The roller deck of a reject table is bolted down onto the open tops of four hollow legs. This part gives each bolt its hold.

Requirements:
- The leg's bore is 37 square with 1.5 corner radii. The deck's 2 mm sheet lies flat across the leg's end, so nothing may stand above it.
- The bolt is M8 x 16, with a washer of 1.6 or 4 under its head. Its axis is 9 from the leg's middle, toward the rear.
- The leg is of 304 stainless and is hollow below.
- A jammed carton can shove the deck sideways with 400 N, which one bolt may have to take alone, and lift it with up to 100 N.
- Wiped with damp cloths.
- Yearly need: 800.

A plate let into the tube and welded flush keeps the leg's top flat for the deck. I make it 36.8 square with 1.5 corners, which leaves 0.1 a side in the bore.

Its thickness comes from the thread. 8 mm gives an M8 bolt one diameter of engagement, a little over six turns. The longest reach of the bolt is 12.4 below the deck sheet, so its tip passes through into the hollow leg and never bottoms. A sideways 400 N on the bolt's 36.6 mm² is 11 MPa.

The hole sits 9 off centre, which still leaves 5.4 of metal beside the thread. 304 welds to the leg without a change of metal. The outline is laser cut, and the hole is drilled and tapped.

CAD program (build123d, mm):

```python
"""Deck plug."""

from functools import cache
from build123d import *

UNDER = (Align.CENTER, Align.CENTER, Align.MAX)
TUBE_WALL = 1.5
TUBE_R = 3
PLUG = 36.8
DECK_PLUG_T = 8
DECK_BOLT_BACK = 9


def drill(places, d, depth):
    """Holes that go in against each place's z."""
    with Locations(*places):
        Cylinder(d / 2, depth, align=UNDER, mode=Mode.SUBTRACT)


def plug(thick, hole=0, y=0):
    """A plate that is let into a tube's end, flush at z = 0."""
    with BuildPart() as plate:
        with BuildSketch():
            RectangleRounded(PLUG, PLUG, TUBE_R - TUBE_WALL)
        extrude(amount=-thick)
        if hole:
            drill([Pos(0, y)], hole, thick)
    return plate.part


@cache
def make_deck_plug():
    return plug(DECK_PLUG_T, 8, DECK_BOLT_BACK)  # M8


result = make_deck_plug()
```
